Behind a telescope's secondary mirror sits a focuser, hung in the light path on four thin vanes. This part ties focuser, vanes and light baffle together at the mirror's side.

Datum: the focuser's axis and the plane where its hub ends, with the mirror behind it. On that plane lie the hub, 112 across with four M5 threads on a 92 circle at 45°, and the vanes' 9.5 mm thick edges, each with an M5 thread at 67 radius (0°, 90° and so on). A 50 mm quill slides through the middle. Its 100 mm flange rests 18 mm behind the datum and must be stopped after 6 mm of forward travel.

The baffle is a rolled tube, 349.9 inside, hung from this part's edge by M4 screws. From the front, a key must reach three groups of screws at 90 radius (45°, 165°, 285°), each 24 mm between outer centres. Moving parts weigh 13 kg. Ten a year, outdoors.

The flange rests 18 mm behind the datum and may travel 6, so a plate 12 mm thick is itself the stop. It is a flat disc of 6061, milled and anodised black against stray light.

The outside is 349.3, which lets the rolled baffle slip on with 0.3 mm per side. Six M4 threads in the edge hold it, and 12 mm gives them good walls.

The bore is 54, so the 50 mm quill never touches. The hub's screws lie at 46 mm radius, right under the quill's flange. Their heads are sunk 5.5, half a millimetre below the surface, so the flange lands on plate and not on screws. The vane screws are sunk 5, flush.

Three 32 mm holes at 90 radius open the way for the key. They clear the 24 mm spread of each group with room for the tool, so the mirror can be aligned without taking anything apart.

The model, in FreeCAD:

```python
"""Housing plate. z runs along the focuser's axis, away from the mirror; the datum plane, where the hub ends, is z = -23."""

import math
import FreeCAD as App
import Part
from FreeCAD import Vector

DRUM_T = 3.04
ROLL_PLAY = 0.6
VANE_ROOT = 20
HOUSING_D = 356
HOUSING_FLOOR = -35
HOUSING_FRONT = -23
HOUSING_T = HOUSING_FRONT - HOUSING_FLOOR
HOUSING_PLATE_D = HOUSING_D - 2 * DRUM_T - ROLL_PLAY
HUB_D = 112
QUILL_D = 50
PUCK_R = 90
KEY_WAY_D = 32
METRIC = {4: (0.7, 3.3, 4.5, 8.5), 5: (0.8, 4.2, 5.5, 9.5)}  # pitch, core, clearance hole, counterbore


def bore(places, shape):
    """A copy of the hole's shape at each place; z points out of the hole."""
    return [shape.transformed(place.toMatrix()) for place in places]


def drill(places, d, depth):
    return bore(places, Part.makeCylinder(d / 2, depth + 1, Vector(0, 0, -depth)))


def tap_blind(places, d, depth):
    pitch, core = METRIC[d][:2]
    end = depth + math.ceil(2 * pitch)
    tip = 0.3 * core
    thread = Part.makeCylinder(d / 2, depth + 1, Vector(0, 0, -depth))
    core_hole = Part.makeCylinder(core / 2, end - depth, Vector(0, 0, -end))
    point = Part.makeCone(0, core / 2, tip, Vector(0, 0, -end - tip))
    return bore(places, thread.multiFuse([core_hole, point]))


def clearance(places, d, grip, sink):
    """Counterbored screw holes; grip is the way from the face to the thread, sink the counterbore's depth."""
    hole, wide = METRIC[d][2:]
    head = Part.makeCylinder(wide / 2, sink + 1, Vector(0, 0, -sink))
    shank = Part.makeCylinder(hole / 2, grip - sink, Vector(0, 0, -grip))
    return bore(places, head.fuse(shank))


def turns(count, first=0):
    return [first + 360 * k / count for k in range(count)]


def ring(r, angles, z, facing):
    return [App.Placement(Vector(0, 0, 0), App.Rotation(Vector(0, 0, 1), a)) * App.Placement(Vector(r, 0, z), facing) for a in angles]


def axial(r, angles, z):
    """Places on a circle that face back, along -z."""
    return ring(r, angles, z, App.Rotation(Vector(1, 0, 0), 180))


def radial(r, angles, z):
    """Places on a cylinder that face outward; their x runs along the axis."""
    return ring(r, angles, z, App.Rotation(Vector(0, 1, 0), 90))


PUCKS = axial(PUCK_R, turns(3, 45), HOUSING_FLOOR)
VANE_SCREW_R = HUB_D / 2 + VANE_ROOT / 2 + 1
VANE_BACK_SCREWS = axial(VANE_SCREW_R, turns(4), HOUSING_FLOOR)
HUB_SCREWS = axial(46, turns(4, 45), HOUSING_FLOOR)
HOUSING_SCREWS = radial(HOUSING_PLATE_D / 2, turns(6, 15), (HOUSING_FLOOR + HOUSING_FRONT) / 2)
HOUSING_SCREW_D = 4
HOUSING_SCREW_LENGTH = 10
HOUSING_SCREW_REACH = HOUSING_SCREW_LENGTH - (DRUM_T + ROLL_PLAY / 2)

plate = Part.makeCylinder(HOUSING_PLATE_D / 2, HOUSING_T, Vector(0, 0, HOUSING_FLOOR))
plate = plate.cut(Part.makeCylinder((QUILL_D + 4) / 2, HOUSING_T + 2, Vector(0, 0, HOUSING_FLOOR - 1)))

holes = drill(PUCKS, KEY_WAY_D, HOUSING_T + 1)  # the key reaches the three groups of screws that align the mirror
holes += clearance(VANE_BACK_SCREWS, 5, HOUSING_T + 1, 5)
holes += clearance(HUB_SCREWS, 5, HOUSING_T + 1, 5.5)
holes += tap_blind(HOUSING_SCREWS, HOUSING_SCREW_D, math.ceil(HOUSING_SCREW_REACH + 1.5 * METRIC[HOUSING_SCREW_D][0]))

result = plate.cut(holes)
Part.show(result)
```
